Background: a floor robot detects stairs by shining infrared at the floor and reading what returns. This part guides the light between a small sensor board and a slot in the robot's floor.

Measured from the board's component face, along the view:
- Emitter and receiver sit 4.5 mm either side of the centre.
- Each looks through its own infrared pane, 7.2 × 5 × 1 mm, which this part holds.
- The robot's floor has its inner face at 4 mm and its outer face at 6.5 mm. The slot through it is 19 × 6.6 mm with 1 mm corners. On the outside a recess, 21.6 × 8.6 mm and 0.4 mm deep, surrounds the slot.
- The board is screwed to two bosses, 4.6 mm across, 12.8 mm either side of the centre.
- No light may pass from emitter to receiver except by way of the floor.
- Dusty surroundings; no load beyond clamping.
- Three in each robot, 300,000 a year.

Stray light is the whole problem, so the part is an opaque black ABS moulding with two separate tunnels. A wall at least 1.6 mm thick stands between them.

From the board's side each tunnel starts as a 7.4 × 5.2 mm pocket, 3 mm deep. Beyond that it narrows, and the ledge stops the pane, which is dropped in and glued. The outside has a step as well. A 4 mm high flange fills the gap between board and floor, so screwing down the board traps the hood and it needs no screws of its own. The nose is 18.7 × 6.3 mm, which leaves 0.15 mm all round in the slot, and it ends 0.3 mm inside the outer face, where it can't catch: it stands 0.1 mm out of the slot, but within the recess. The flange is 20.5 mm long and just fits between the two bosses. Everything draws along the view, so the mould is a plain two-part one.

The part in CadQuery (millimetres):

```python
"""Cliff hood. Black, so that no light gets from one tunnel to the other but by the floor."""

import cadquery as cq

DRAFT = 0.6
LEDGE = 19.5
RIM_Z = 22
DROP_WINDOW = (19, 6.6)
DROP_BOARD_Z = 26
SENSOR_PAIR, SENSOR_PANE, PANE_SEAT = 4.5, (7.2, 5, 1), 3


def block(width, depth, z0, z1, draft=0, r=1):
    """A block with corners of radius r, from z0 to z1; it narrows on its way by the draft."""
    outline = cq.Sketch().rect(width, depth).vertices().fillet(r)
    return cq.Workplane("XY", origin=(0, 0, z0)).placeSketch(outline).extrude(z1 - z0, taper=draft)


def tunnel(length):
    """A tunnel with a ledge for its pane; z runs from the board along the view."""
    a, b = SENSOR_PANE[0] / 2 + 0.1, SENSOR_PANE[1] / 2 + 0.1
    seat = block(2 * a, 2 * b, 0, PANE_SEAT)
    return seat.union(block(2 * (a - 0.5), 2 * (b - 0.6), PANE_SEAT, length, -DRAFT, 0.5))


x, y, step, length = DROP_WINDOW[0] / 2 - 0.15, DROP_WINDOW[1] / 2 - 0.15, DROP_BOARD_Z - RIM_Z, DROP_BOARD_Z - LEDGE - 0.3

# One for the emitter and one for the receiver
result = (
    block(2 * (x + 0.9), 2 * (y + 1.3), 0, step, DRAFT)
    .union(block(2 * x, 2 * y, step, length))
    .cut(tunnel(length).translate((-SENSOR_PAIR, 0, 0)))
    .cut(tunnel(length).translate((SENSOR_PAIR, 0, 0)))
)
```
